- Holds the far bearing of a hollow drive shaft, and the motor that drives it by belt, at the rear of a robot's elbow housing.
- Datum: shaft axis, seen from behind; y across, z up.
- Housing face: M4 threads at (−20, 40), (20, 40) and (17, −93). Hollow dowels, 6 mm outside and 4 mm proud, surround the first and the last; their distance may vary by ±0.05.
- Bearing 25 × 32 × 4 on the axis, inner ring tight on the shaft.
- Motor: axis at (−14, −76.5), pilot 30, two M4 on a 46 circle at 135° and 315°. It must move 1.5 each way along the line to the shaft.
- A cable guide needs two M4 threads at (±9, 26).
- Below the axis, bosses leave 37 to either side.
- Belt pull 55 N at peak, besides its tension. 150 a year.

Bearing and motor share one flat plate, so the belt's pull closes within it and their distance doesn't depend on the casting. The plate is 5 mm of 6061-T6. The laser cuts the outline and the motor's slots. It strays by about 0.1, too much for dowels, so the bearing seat, the dowel hole and the dowel slot are then machined in one clamping.

The seat is 32.01 wide and 4 deep, with a 1 mm ledge behind it. The outer ring can slide there, since the inner one is tight.

Two round dowel holes would jam when the distances differ. So the upper dowel has a reamed 6 mm hole, and the lower one a slot, 6.03 × 6.43, that points to it. The slot only stops the plate from turning, and leaves ±0.2 along the line for the ±0.05.

The motor's pilot and screws sit in slots that allow 1.5 mm each way for tensioning. The outline is a narrow neck from the upper screws down to a wider foot round the motor, which keeps clear of the bosses.

CAD program (FreeCAD, mm):

```python
"""J4 carrier, seen from behind: x is across and y is up. The origin lies 42 below the shaft axis, on the face toward the housing."""

import math
import FreeCAD as App
import Part
from FreeCAD import Vector

RISE = 42
LEAD = 0.5  # lead-in chamfer of bores and spigots
ELBOW_EARS = [(-20, 82), (20, 82), (17, -51)]
M150 = {"pilot": 30, "pcd": 46, "m": 4, "screws": 2}
SLIDE = 1.5
J4_CARRIER_T = 5
RING_DOWEL = {4: (4.2, 6, 7), 5: (5.2, 7, 6)}
DOWEL_SLIDE = 0.2  # the second dowel has this room each way in a slot of the carrier
B4 = {"pitch": 3, "small": 24, "large": 36, "teeth": 82}
MOTOR_WAYS = {1: 10, 2: -57, 3: -85.3, 4: -100.4}  # direction from each axis to its motor
SLIP = 0.03
EASY = 0.01
J4_BEARING = (25, 32, 4)
LEDGE = 1  # width and thickness of the ledge under the bearing
J4_POSTS = [(-9, 26), (9, 26)]


def polar(r, degrees, about=(0, 0)):
    return about[0] + r * math.cos(math.radians(degrees)), about[1] + r * math.sin(math.radians(degrees))


def pitch_r(pitch, teeth):
    return pitch * teeth / (2 * math.pi)


def centres(belt):
    """Distance between the pulleys of a belt."""
    r1, r2, c = pitch_r(belt["pitch"], belt["small"]), pitch_r(belt["pitch"], belt["large"]), 100
    for _ in range(8):
        a = math.asin((r1 - r2) / c)
        c = (belt["pitch"] * belt["teeth"] - r1 * (math.pi + 2 * a) - r2 * (math.pi - 2 * a)) / (2 * math.cos(a))
    return c


J4_MOTOR = polar(centres(B4), MOTOR_WAYS[4], (0, RISE))


def shifted(points, by):
    return [(x + by[0], z + by[1]) for x, z in points]


CLEAR = {3: 3.4, 4: 4.5, 5: 5.5}


def motor_holes(motor):
    return [polar(motor["pcd"] / 2, 45 + 360 * k / motor["screws"]) for k in range(motor["screws"])]


def plate_holes(motor):
    return [(-x, y) for x, y in motor_holes(motor)]


def rounded_plate(corners, margin, thick):
    """A plate that keeps a margin round its corner points."""
    points = [Vector(x, y, 0) for x, y in corners]
    outline = Part.Face(Part.makePolygon(points + points[:1])).makeOffset2D(margin)
    plate = outline.extrude(Vector(0, 0, thick))
    inside = []
    for e in plate.Edges:
        if e.BoundBox.ZLength > thick / 2:
            middle = e.CenterOfMass
            if min(math.hypot(middle.x - x, middle.y - y) for x, y in corners) > margin + 0.01:
                inside.append(e)
    return plate.makeFillet(8, inside) if inside else plate


def hole(d, at):
    """A cutter right through the carrier."""
    return Part.makeCylinder(d / 2, J4_CARRIER_T + 2, Vector(at[0], at[1], -1))


def slot(apart, d, at, degrees):
    """A slot right through the carrier, with the centres of its ends this far apart."""
    a, r = apart / 2, d / 2
    outline = Part.Wire([
        Part.LineSegment(Vector(-a, -r, 0), Vector(a, -r, 0)).toShape(),
        Part.Arc(Vector(a, -r, 0), Vector(a + r, 0, 0), Vector(a, r, 0)).toShape(),
        Part.LineSegment(Vector(a, r, 0), Vector(-a, r, 0)).toShape(),
        Part.Arc(Vector(-a, r, 0), Vector(-a - r, 0, 0), Vector(-a, -r, 0)).toShape(),
    ])
    cutter = Part.Face(outline).extrude(Vector(0, 0, J4_CARRIER_T + 2))
    cutter.Placement = App.Placement(Vector(at[0], at[1], -1), App.Rotation(Vector(0, 0, 1), degrees))
    return cutter


def bearing_seat():
    r = (J4_BEARING[1] + EASY) / 2
    return [
        hole(J4_BEARING[1] - 2 * LEDGE, (0, RISE)),
        Part.makeCylinder(r, J4_CARRIER_T, Vector(0, RISE, LEDGE)),
        Part.makeCone(r, r + 2 * LEAD, 2 * LEAD, Vector(0, RISE, J4_CARRIER_T - LEAD)),
    ]


def dowel_slot(first, second, d):
    """The slot of the second dowel points to the first, so that it only keeps the carrier from turning."""
    way = math.degrees(math.atan2(second[1] - first[1], second[0] - first[0]))
    return slot(2 * DOWEL_SLIDE, d + SLIP, second, way)


corners = [ELBOW_EARS[0], (-15, 58), (-15, 8), (-30.5, -18), (-30.5, -52.5), (2, -52.5), ELBOW_EARS[2], (15, 58), ELBOW_EARS[1]]
first_dowel, screw_ear, second_dowel = ELBOW_EARS
dowel_d = RING_DOWEL[4][1]

cuts = [slot(2 * SLIDE, M150["pilot"] + 0.1, J4_MOTOR, MOTOR_WAYS[4])]
cuts += [slot(2 * SLIDE, CLEAR[M150["m"]], at, MOTOR_WAYS[4]) for at in shifted(plate_holes(M150), J4_MOTOR)]
cuts.append(hole(CLEAR[4], screw_ear))
cuts += bearing_seat()
cuts.append(hole(dowel_d, first_dowel))
cuts += [hole(4, at) for at in shifted(J4_POSTS, (0, RISE))]  # screws of the steady
cuts.append(dowel_slot(first_dowel, second_dowel, dowel_d))

plate = rounded_plate(corners, 5.5, J4_CARRIER_T)
for cutter in cuts:
    plate = plate.cut(cutter)

result = plate
Part.show(result)
```
